We need the pivot on which a drone's rotor blade folds, 500 of them a year. In flight the blade pulls sideways on it with 2 kN.

Start from the underside of the lower hub plate. That plate is 4 mm thick, with a reamed 10 mm hole and a recess below it, 12.5 mm across and 1 deep. The pin has to stay in this plate when the rotor is apart, and nothing may stand out below. Next come a wave spring (2.5 mm high when free, 1 mm when fitted), a washer 0.5 mm thick, the nylon blade's eye (10.2 mm bore, 8 mm thick) and another washer, up to a height of 14. There the upper plate begins. It has a 10 mm seat, 2 mm deep, then a 1.5 mm web with a 5.5 mm hole for an M5 x 10 bolt.

The bolt must not squeeze the blade: only the spring may set its friction. It all gets wet.

The blade has to turn freely while both plates are bolted hard together, so the pin also works as a distance piece. It is 16 mm long and ends on the upper plate's web. The bolt draws the plate onto the pin's end, and no clamping force reaches the blade.

I turn it from 303 stainless bar, which stands the wet and cuts well. The M5 thread runs right through. That leaves 58 mm² of section, so 1 kN at each plate is 17 MPa in shear. On the nylon eye the pressure is 2,000 / (10 x 8) = 25 MPa.

Near the head the pin is 10.05 mm for a press fit in the lower plate, and a 12 x 1 mm head sits in the recess. Above that it is 9.95 mm, so blade and upper plate slip on. The shank keeps its full diameter to the 0.3 mm chamfer at its end, so it centres the top washer even while the spring is still free.

The part in build123d (millimetres):

```python
"""Blade pin. Pressed into the hub from below. The bolt draws the cap onto its end, so no clamping force goes through blade or washers."""

import math
from collections import namedtuple
from build123d import *

DOWN = (0, 0, -1)
PITCH = {2.5: 0.45, 3: 0.5, 4: 0.7, 5: 0.8, 6: 1, 8: 0.75}
DRILL_STEP = 25.4 / 64
LEAD_IN = 0.5
HUB_FOOT = 4
BLADE_BOLT_D = 5
BLADE_ROOT_T = 8
PIVOT_D, PIVOT_PRESS, PIVOT_HEAD, PIVOT_HEAD_H, PIVOT_PLAY = 10, 0.05, 12, 1, 0.05  # a steel pin in double shear bears each blade's 2 kN
PIVOT_SUNK = 2  # its plain shank goes on into the cap, so it centres the top washer while the spring is still free
THRUST_WASHER, WAVE_WASHER = (16, 10.2, 0.5), (15.5, 10.5, 1)  # they set the friction that the blade folds against


def outline(corners, plane=Plane.XY):
    """A face through (u, v, radius) corners, each rounded with its own radius."""
    points, edges, ends = [Vector(u, v) for u, v, _ in corners], [], []
    for k, (_, _, radius) in enumerate(corners):
        here = points[k]
        back, on = (points[k - 1] - here).normalized(), (points[(k + 1) % len(points)] - here).normalized()
        half = math.acos(back.dot(on)) / 2
        ends.append((here + back * (radius / math.tan(half)), here + (back + on).normalized() * (radius / math.sin(half) - radius), here + on * (radius / math.tan(half))))
    for k, (start, middle, end) in enumerate(ends):
        if corners[k][2]:
            edges.append(Edge.make_three_point_arc(start, middle, end))
        edges.append(Edge.make_line(end, ends[(k + 1) % len(ends)][0]))
    face = Face(Wire(edges))
    return plane * (face if face.normal_at().Z > 0 else -face)


def facing(at, way):
    """A place whose z points that way."""
    return Plane(origin=tuple(at), z_dir=tuple(way)).location


def turned(profile):
    """Revolves (radius, z) corners about z."""
    revolve(outline([(r, z, 0) for r, z in profile], Plane.XZ), Axis.Z)


Bore = namedtuple("Bore", "at along d depth kind blind", defaults=("drill", False))  # kind: drill, ream or tap


def drilled_depth(hole):
    """How deep the drill's full diameter goes."""
    return hole.depth + ({"tap": 3 * PITCH.get(hole.d, 0), "ream": 1, "drill": 0}[hole.kind] if hole.blind else 0)


def drill_size(hole):
    return {"tap": round(hole.d - PITCH.get(hole.d, 0), 2 if hole.d < 3 else 1), "ream": round(hole.d - 0.2, 1) if hole.d < 13 else math.floor((hole.d - 0.2) / DRILL_STEP) * DRILL_STEP, "drill": hole.d}[hole.kind]


def drill(holes):
    """Cuts holes; a blind one ends in the drill's point."""
    tools = []
    for hole in holes:
        pilot, deep = drill_size(hole) / 2, drilled_depth(hole)
        foot = [(pilot, hole.depth)] * (pilot < hole.d / 2) + [(pilot, deep)] * (deep > hole.depth) + [(0, deep + pilot / math.tan(math.radians(59)))]
        profile = [(0, 0), (hole.d / 2, 0), (hole.d / 2, hole.depth), *(foot if hole.blind else [(0, hole.depth)])]
        tools.append(facing(hole.at, hole.along) * Solid.revolve(outline([(r, z, 0) for r, z in profile], Plane.XZ), 360, Axis.Z))
    add(tools, mode=Mode.SUBTRACT)


BLADE_Z = HUB_FOOT + WAVE_WASHER[2] + THRUST_WASHER[2] + BLADE_ROOT_T / 2
HUB_H = BLADE_Z + BLADE_ROOT_T / 2 + THRUST_WASHER[2]
PIVOT_L, PIVOT_SHANK_R, PIVOT_SEAT_R = HUB_H + PIVOT_SUNK, (PIVOT_D - PIVOT_PLAY) / 2, (PIVOT_D + PIVOT_PRESS) / 2
PIVOT = [(PIVOT_SHANK_R - 0.3, PIVOT_L), (PIVOT_SHANK_R, PIVOT_L - 0.3), (PIVOT_SHANK_R, HUB_FOOT), (PIVOT_SEAT_R, HUB_FOOT - LEAD_IN), (PIVOT_SEAT_R, PIVOT_HEAD_H), (PIVOT_HEAD / 2, PIVOT_HEAD_H), (PIVOT_HEAD / 2, 0)]
PIVOT_THREAD = Bore((0, 0, PIVOT_L), DOWN, BLADE_BOLT_D, PIVOT_L, "tap")

with BuildPart() as pin:
    turned([(0, PIVOT_L), *PIVOT, (0, 0)])
    drill([PIVOT_THREAD])

result = pin.part
```
